Under a heavy robot arm stands a welded box whose top and bottom plates overhang its walls, and these ribs support the overhang; eight per box make 480 a year. From a wall's outer face, the top plate reaches out 70 mm on every side and the bottom plate 42 mm on two sides and 70 on the others, with 128.5 mm between the plates, and on those other sides M20 screws with 30 mm heads stand 38 mm out, the nearest 45 mm along from the rib's middle. The arm's tilting puts up to 10 kN on each rib, about 35 mm from the wall.

One shape should fit all four sides, so the narrow overhang sets its foot: 40 mm wide under a 42 mm limit. The top widens to 62 mm, which supports most of the 70 mm rim and leaves 8 mm for the weld. The rib keeps its 40 mm width up to about 90 mm and then flares out through a 20 mm radius.

Strength hardly matters. 10 kN × 35 mm = 350 N m, and a 15 mm plate as deep as the full 128.5 mm gap has a section modulus of 41 cm³, so it sees 9 MPa. The 15 mm suits the fillet welds, and leaves 22 mm between the rib and the nearest screw head.

It is laser-cut from S355 with nothing to machine; the profile costs no more than a rectangle.

CAD program (FreeCAD, mm):

```python
"""Riser rib."""

import FreeCAD as App
import Part
from FreeCAD import Vector

BEAM_H = 200
BEAM_Z = 35
BEAM_TOP = BEAM_Z + BEAM_H
SEAT_T = 21.5
RAIL_Z = BEAM_TOP + SEAT_T
BLOCK_H = 60
CARRIAGE_T = 40
BLOCK_SEAT = 3
CARRIAGE_Z = RAIL_Z + BLOCK_H - BLOCK_SEAT
DECK = CARRIAGE_Z + CARRIAGE_T
RISER_T = 22
RISER_WALL = 15
RISER_RIB = 62
RISER_SEAT = 2
FOOT_OF_ARM = 524
RISER_H = FOOT_OF_ARM - DECK + RISER_SEAT - 2 * RISER_T


def riser_rib():
    corners = [(0, 0), (RISER_RIB - 22, 0), (RISER_RIB - 22, RISER_H - 35), (RISER_RIB, RISER_H - 8), (RISER_RIB, RISER_H), (0, RISER_H)]
    outline = Part.makePolygon([Vector(x, y, 0) for x, y in corners + corners[:1]])
    plate = Part.Face(outline).extrude(Vector(0, 0, RISER_WALL))
    inner_corner = Vector(RISER_RIB - 22, RISER_H - 35, RISER_WALL / 2)
    return plate.makeFillet(20, [e for e in plate.Edges if e.CenterOfMass.distanceToPoint(inner_corner) < 0.001])


result = riser_rib()
Part.show(result)
```
